- One pulley for two places in a two-stage belt drive that turns a robot's tool; 6,000 a year.
- Each stage reduces 3.6:1 onto 72 teeth, 3GT belt.
- Place A, motor: Ø8 shaft, 25 mm long, two flats 90° apart from 4 mm to the end. Belt 9 mm wide, its middle 18 mm from the motor's face. Peak 0.96 N m.
- Place B, countershaft: Ø8 end, 23 mm long above the face of a larger pulley, on which this one rests. A 2 mm key with round ends stands 0.8 mm proud from 2.5 to 14.5 mm; two flats, 90° apart and 135° from the key, fill the last 8 mm. Belt 12 mm wide, its middle 8.5 mm above that face. Peak 3.3 N m.
- Pressed-on belt rims, Ø14 bore, 1.5 mm thick, go on both sides of the teeth.

A ratio of 3.6 on 72 teeth asks for 20. One part serves both places if it suits the harder one, so place B sets the sizes.

The teeth are 14 mm long for the 12 mm belt; the 9 mm belt simply has more room. The part is turned from 3GT bar in 6061-T6, with Ø14.04 spigots for the rims.

At 3.3 N m the key presses with about 3.3 / 0.004 = 825 N on 10 × 0.8 mm, or 103 MPa, which 6061-T6 bears. The 2 mm keyway is broached through the full 23 mm and reaches 5 mm from the axis. Under the tooth grooves, at Ø16.1, about 2.9 mm of metal remains, and 1.9 mm in the hub.

Two M3 set screws in the 6 mm hub bear on the flats. On the countershaft they hold the pulley endways; on the motor shaft, which has no key, they also carry the torque.

CAD program (FreeCAD, mm):

```python
"""Small pulley. z = 0 is the end without the hub. At place B it rests on the larger pulley; at place A it points away from the motor, and the hub ends 3.5 mm from the motor's face."""

import math
import FreeCAD as App
import Part
from FreeCAD import Vector

BREAK = 0.3


def circle_of(d, count, start=0):
    """Evenly spaced points on a bolt circle."""
    angles = [math.radians(start + k * 360 / count) for k in range(count)]
    return [(d / 2 * math.cos(a), d / 2 * math.sin(a)) for a in angles]


QUILL_MOTOR_SHAFT = 8  # 100 W with brake, 40 mm servo flange
BELT_PITCH = 3
PITCH_LINE = 0.38
BELT_TOOTH = 1.14
GROOVE_R, GROOVE_MOUTH, CREST_FILLET = 0.85, 2.28, 0.25  # 3GT groove: round bottom, rounded crests
SMALL_TEETH = 20


def tip_d(teeth):
    return teeth * BELT_PITCH / math.pi - 2 * PITCH_LINE


HUB_D = 14
HUB_L = 6
RIM_T = 1.5
RIM_PRESS = 0.04
SMALL_FACE = 14
PINION_KEY_WIDTH = 2
PINION_KEYWAY = 1


def tangents(circles):
    """The straight runs of a string drawn anticlockwise round circles (x, y, radius); a negative radius is a hollow."""
    runs = []
    for (x0, y0, r0), (x1, y1, r1) in zip(circles, circles[1:] + circles[:1]):
        out = math.atan2(y1 - y0, x1 - x0) - math.acos((r0 - r1) / math.hypot(x1 - x0, y1 - y0))
        way = Vector(math.cos(out), math.sin(out), 0)
        runs.append((Vector(x0, y0, 0) + way * r0, Vector(x1, y1, 0) + way * r1))
    return runs


def outline(z, circles):
    """The outline of that string."""
    runs = tangents(circles)
    edges = []
    for (start, end), (following, _), (x, y, r) in zip(runs, runs[1:] + runs[:1], circles[1:] + circles[:1]):
        centre = Vector(x, y, 0)
        way = (end - centre) + (following - centre)
        middle = centre + way * (abs(r) / way.Length)
        edges.append(Part.LineSegment(start, end).toShape())
        edges.append(Part.Arc(end, middle, following).toShape())
    return Part.Face(Part.Wire(edges)).translated(Vector(0, 0, z))


def drilled(part, places, d, depth):
    for place in places:
        drill = Part.makeCylinder(d / 2, depth, Vector(0, 0, -depth))
        part = part.cut(drill.transformed(place.toMatrix()))
    return part


def edges_at(part, z):
    return [e for e in part.Edges if abs(e.CenterOfMass.z - z) < 1e-4]


def toothed(z, teeth):
    """The section of 3GT pulley bar."""
    bottom, crest = tip_d(teeth) - 2 * (BELT_TOOTH - GROOVE_R), tip_d(teeth) - 2 * CREST_FILLET
    half = math.degrees(GROOVE_MOUTH / crest)
    grooves = zip(circle_of(crest, teeth, -half), circle_of(bottom, teeth), circle_of(crest, teeth, half))
    return outline(z, [c for before, middle, after in grooves for c in ((*before, CREST_FILLET), (*middle, -GROOVE_R), (*after, CREST_FILLET))])


def set_screw_places(r, z):
    """Two set screws at a right angle, each over a flat of the shaft."""
    outward = App.Placement(Vector(r, 0, z), App.Rotation(Vector(0, 1, 0), 90))
    return [App.Placement(Vector(0, 0, 0), App.Rotation(Vector(0, 0, 1), angle)) * outward for angle in (-135, 135)]


def hub_screw_z(face):
    return 2 * RIM_T + face + HUB_L / 2


def hub_pulley(teeth, face):
    """A spigot at each end of the teeth takes a rim."""
    length = 2 * RIM_T + face + HUB_L
    pulley = Part.makeCylinder((HUB_D + RIM_PRESS) / 2, length)
    pulley = pulley.fuse(toothed(RIM_T, teeth).extrude(Vector(0, 0, face))).removeSplitter()
    pulley = drilled(pulley, [App.Placement(Vector(0, 0, length), App.Rotation())], QUILL_MOTOR_SHAFT, length)
    pulley = pulley.makeChamfer(BREAK, edges_at(pulley, 0) + edges_at(pulley, length))
    return drilled(pulley, set_screw_places(HUB_D, hub_screw_z(face)), 3, HUB_D - 2)


SMALL_L = 2 * RIM_T + SMALL_FACE + HUB_L

pulley = hub_pulley(SMALL_TEETH, SMALL_FACE)
keyway = Part.makeBox(QUILL_MOTOR_SHAFT / 2 + PINION_KEYWAY, PINION_KEY_WIDTH, SMALL_L, Vector(0, -PINION_KEY_WIDTH / 2, 0))

result = pulley.cut(keyway).removeSplitter()
Part.show(result)
```
